- Job: a band over a toy robot's head, ending in an ear pad on each side.
- Datum: x from the head's middle, y from the seam between front and rear shells (forward positive), z from the floor, in mm.
- Head outline at the seam (x, z): (0, 83.55), (9.7, 83), (14.2, 81.8), (17.6, 79.3), (19.5, 75.3), (20, 70), (19.4, 60). It hardly changes within 5 mm of the seam.
- Fixing: each side wall, 1.3 thick, has a notch across the seam, 1.9 high about z = 66.5 and 5.2 long in y. The shells close on it from front and rear.
- A push key stands in the crown behind y = -5.6.
- Posed arms sweep past at x = ±29.
- Load: 50 N downward on the crown.
- Indoor toy, handled by children; 300,000 a year.

The shells already close on a notch at each side, so the band needs no screws or glue. Each end carries a lug 1.8 mm high that fills the notch, with a head 4.4 mm high behind the wall. Once the seam is shut it can't be pulled out.

I mould it in ABS and part it at the seam plane. The inside therefore opens slightly toward both edges, from 0.08 mm off the head at the middle. Under a 50 N press this small gap closes and the head carries the load, so the band can be thin: about 1.4 mm at the middle, with bevelled edges.

At 9.8 mm wide its rear edge lies at y = -4.9, clear of the key. The ear pads reach x = 22.65, over 6 mm inside the arms' sweep. Four round holes and two dents decorate the top, and one slide from above can form them all.

The model, in CadQuery:

```python
"""Headband."""

from math import cos, hypot, radians, tan
import cadquery as cq

RIB_DRAFT = 0.6
SIDES = (-1, 1)
HEAD = [(0, 43.1), (5.5, 43.3), (10.5, 44.2), (14.7, 46.4), (17.4, 50.2), (18.6, 55), (19.4, 60), (19.85, 65), (20, 70), (19.5, 75.3), (17.6, 79.3), (14.2, 81.8), (9.7, 83), (4.9, 83.45), (0, 83.55)]
BAND_T, BAND_W, BAND_BEVEL = 1.4, 9.8, 0.8
BAND_HOLES = [(3.1, 4.6), (10.3, 4.4)]  # x, diameter
BAND_DENT = (16.6, 81.35, 3.6, 40)  # x, z, diameter, slope
PAD_OUTLINE = [(7.9, 74.8), (8.5, 70.9), (8.1, 65.3), (6.7, 59.5)]  # y, z
PAD_PROFILE = [(21.5, 75.2), (22.3, 73.3), (22.65, 70.5), (22.5, 67), (21.85, 63.3), (20.5, 59.1)]  # x, z
PAD_FLAT, PAD_BEVEL, PAD_ROUND = 4.5, 1.2, 0.4
LUG_Z, LUG_H, LUG_W, LUG_HEAD = 66.5, 1.8, 5, 4.4


def both_sides(half):
    """A symmetric outline from its right half."""
    return [*half, *((-u, v) for u, v in reversed(half) if u)]


def head_points(inset=0.0):
    ring = both_sides(HEAD)
    points = []
    for before, (x, z), after in zip(ring[-1:] + ring, ring, ring[1:] + ring[:1]):
        dx, dz = after[0] - before[0], after[1] - before[1]
        points.append((x - inset * dz / hypot(dx, dz), z + inset * dx / hypot(dx, dz)))
    return points


def head_section(y, inset=0.0):
    points = [cq.Vector(x, y, z) for x, z in head_points(inset)]
    return cq.Wire.assembleEdges([cq.Edge.makeSpline(points, periodic=True, parameters=list(range(len(points) + 1)))])


def arch_section(y, inner, outer, first):
    """A strip that follows the head's outline from its point `first` over the crown."""
    rims = [[cq.Vector(x, y, z) for x, z in head_points(-off)[first:len(both_sides(HEAD)) + 1 - first]] for off in (inner, outer)]
    curves = [cq.Edge.makeSpline(rim, parameters=list(range(len(rim)))) for rim in rims]
    return cq.Wire.assembleEdges([curves[0], cq.Edge.makeLine(rims[0][-1], rims[1][-1]), curves[1], cq.Edge.makeLine(rims[1][0], rims[0][0])])


def pad_section(y, drop):
    rim = [cq.Vector(x - drop * (1 if k < 4 else 0.7 if k < 5 else 0.4), y, z) for k, (x, z) in enumerate(PAD_PROFILE)]
    back = cq.Wire.makePolygon([rim[-1], cq.Vector(17, y, rim[-1].z), cq.Vector(17, y, rim[0].z), rim[0]])
    return cq.Wire.assembleEdges([cq.Edge.makeSpline(rim, parameters=list(range(len(rim)))), *back.Edges()])


def pad_corner(flank, end, crown, radius):
    """The arc and the crown line at one end (0 or 1) of the flank, and where on the flank the arc starts."""
    corner = flank.positionAt(end)
    middle = cq.Vector(0, corner.y + crown, 0)
    along = (corner - middle).normalized()
    near, far = end, 0.5
    for _ in range(50):
        at = (near + far) / 2
        start, tangent = flank.positionAt(at), flank.tangentAt(at)
        centre = start + cq.Vector(tangent.y, -tangent.x, 0) * radius
        foot = middle + along * (centre - middle).dot(along)
        if (centre - foot).Length < radius:
            near = at
        else:
            far = at
    bulge = centre + (start + foot - centre * 2).normalized() * radius
    return at, [cq.Edge.makeThreePointArc(start, bulge, foot), cq.Edge.makeLine(foot, middle)]


def pad_outline():
    """The pad's rounded outline, with y and z drawn as x and y."""
    flank = cq.Edge.makeSpline([cq.Vector(y, z, 0) for y, z in PAD_OUTLINE])
    top, top_edges = pad_corner(flank, 0, 0.1, 2.6)
    bottom, bottom_edges = pad_corner(flank, 1, -0.1, 2.6)
    half = [*top_edges, flank.trim(flank.paramAt(top), flank.paramAt(bottom)), *bottom_edges]
    return cq.Face.makeFromWires(cq.Wire.assembleEdges(half + [edge.mirror("YZ") for edge in half]))


def make_pad():
    slope = tan(radians(RIB_DRAFT))
    rows = [(-9, PAD_BEVEL + 0.3), (-PAD_FLAT, 0.25), (0, 0), (PAD_FLAT, 0.25), (9, PAD_BEVEL + 0.3)]
    body = cq.Solid.makeLoft([pad_section(y, drop) for y, drop in rows])
    side = cq.Plane(origin=(16, 0, 0), xDir=(0, 1, 0), normal=(1, 0, 0))
    outline = cq.Solid.extrudeLinear(pad_outline().moved(cq.Location(side)), cq.Vector(24 - 16, 0, 0))
    head = cq.Solid.makeLoft([head_section(y, -0.05 - abs(y) * slope) for y in (-10, 0, 10)], True)
    return (
        cq.Workplane(obj=body)
        .intersect(cq.Workplane(obj=outline))
        .cut(cq.Workplane(obj=head))
        .faces(">X")
        .edges()
        .fillet(PAD_ROUND)
    )


def make_lug():
    stem = cq.Workplane("XY").box(3, LUG_W, LUG_H).translate((19.5, 0, LUG_Z))
    head = cq.Workplane("XY").box(1.2, LUG_W, LUG_HEAD).translate((17.7, 0, LUG_Z))
    return stem.union(head)


def band_dent(s):
    x, z, d, slope = BAND_DENT
    above = (
        cq.Workplane("XY")
        .box(20, 20, 30, centered=(True, True, False))
        .rotate((0, 0, 0), (0, 1, 0), s * slope)
        .translate((s * x, 0, z))
    )
    return (
        cq.Workplane("XY", origin=(s * x, 0, 76))
        .ellipse(d / 2 * cos(radians(slope)), d / 2)
        .extrude(95 - 76)
        .intersect(above)
    )


def make_headband():
    slope, half = tan(radians(RIB_DRAFT)), BAND_W / 2
    rows = [(-half, BAND_T - 0.6), (BAND_BEVEL - half, BAND_T - 0.05), (0, BAND_T + 0.05), (half - BAND_BEVEL, BAND_T - 0.05), (half, BAND_T - 0.6)]
    band = cq.Workplane(obj=cq.Solid.makeLoft([arch_section(y, 0.08 + abs(y) * slope, t, 8) for y, t in rows], True))
    side = make_pad().union(make_lug())  # the lug is trapped in the seam
    band = band.union(side).union(side.mirror("YZ"))
    for x, d in BAND_HOLES:
        band = band.cut(cq.Workplane("XY", origin=(0, 0, 78)).pushPoints([(s * x, 0) for s in SIDES]).circle(d / 2).extrude(95 - 78))
    for s in SIDES:
        band = band.cut(band_dent(s))
    return band


result = make_headband()
```
